- Carries the electrics in the base of a spin coater and is their common earth.
- It lies flat on a plastic cover, in a round cavity of 228.6 mm diameter. Nothing may stand out below.
- Positions in mm from the cavity's centre, x right, y rear:
  - power supply: M3 standoffs, 44.45 × 95.25, about (−59, 0)
  - its earthed cover: M3 studs at (−59, ±67.5)
  - drive board: M3 standoffs, 92 × 72, about (24, −32)
  - fan: M3 studs, 40 × 40, about (0, 40)
  - 25 W brake resistor, which needs a heat sink: M3 studs at (56.85, 20.1) and (75.15, 39.9)
  - earth stud M4 at (−18, 88); cable mount's M4 stud at (−52, 78.5)
  - six M4 foot screws from below, on radius 97 about (0, 10), one rearmost
- Dry nitrogen; the parts on it weigh well under 1 kg.
- 400 a year.

One plate has to hold the electrics in the base, connect them to earth and take the brake resistor's heat. Aluminium does all three. It is left bare, because a coating would insulate the earth stud and the supply's cover.

The plate is a flat disc, laser-cut from 2 mm sheet, with no bends. At 227 mm in diameter it clears the cavity's wall by 0.8 mm.

Since it lies flat on the cover, there is no room for screw heads or nuts underneath. All 24 holes therefore take hardware that is pressed in and ends flush: eight holes of 4.2 mm for the boards' standoffs, eight of 3 mm and two of 4 mm for studs, and six of 5.4 mm for the clinch nuts of the feet. 5052-H32 is soft enough for steel hardware to bite into. The nuts also let the foot screws clamp feet, cover and chassis together from below.

The part in CadQuery (millimetres):

```python
"""Chassis."""

import math

import cadquery as cq

FEET = 6
FOOT_CIRCLE_R = 97
FOOT_SET_BACK = 10  # toward the rear, with one foot rearmost
CHASSIS_R, CHASSIS_T, STANDOFF_D, CLINCH_D = 113.5, 2, 4.2, 5.4
SUPPLY_AT = (-59, 0)
SUPPLY_HOLES = (44.45, 95.25)
HOOD_STUD_Y = 67.5
DRIVE_AT = (24, -32)
DRIVE_HOLES = (92, 72)
RESISTOR_AT = (66, 30)
RESISTOR_HOLES = (18.3, 19.8)
EARTH_AT = (-18, 88)
EARTH_TIE_AT = (-52, 78.5)
FAN_AT = (0, 40)
FAN_HOLES = (40, 40)
EARTH_STUD = (4, 12)
RESISTOR_STUD = (3, 10)


def on_circle(at, r, count, start=0):
    angles = [math.radians(start + 360 * k / count) for k in range(count)]
    return [(at[0] + r * math.cos(a), at[1] + r * math.sin(a)) for a in angles]


def on_corners(at, pitch):
    return [(at[0] + i * pitch[0] / 2, at[1] + j * pitch[1] / 2) for i in (-1, 1) for j in (-1, 1)]


FOOT_PLACES = on_circle((0, FOOT_SET_BACK), FOOT_CIRCLE_R, FEET, 90)
CHASSIS_SEATS = on_corners(SUPPLY_AT, SUPPLY_HOLES) + on_corners(DRIVE_AT, DRIVE_HOLES)
RESISTOR_SEATS = on_corners(RESISTOR_AT, RESISTOR_HOLES)[::3]
FAN_SEATS = on_corners(FAN_AT, FAN_HOLES)
HOOD_SEATS = on_circle(SUPPLY_AT, HOOD_STUD_Y, 2, 90)

chassis = (
    cq.Workplane("XY")
    .circle(CHASSIS_R)
    .pushPoints(FOOT_PLACES)
    .circle(CLINCH_D / 2)
    .pushPoints(CHASSIS_SEATS)
    .circle(STANDOFF_D / 2)
    .pushPoints([EARTH_AT, EARTH_TIE_AT])
    .circle(EARTH_STUD[0] / 2)
    .pushPoints(RESISTOR_SEATS + FAN_SEATS + HOOD_SEATS)
    .circle(RESISTOR_STUD[0] / 2)
    .extrude(CHASSIS_T)
)

result = chassis
```
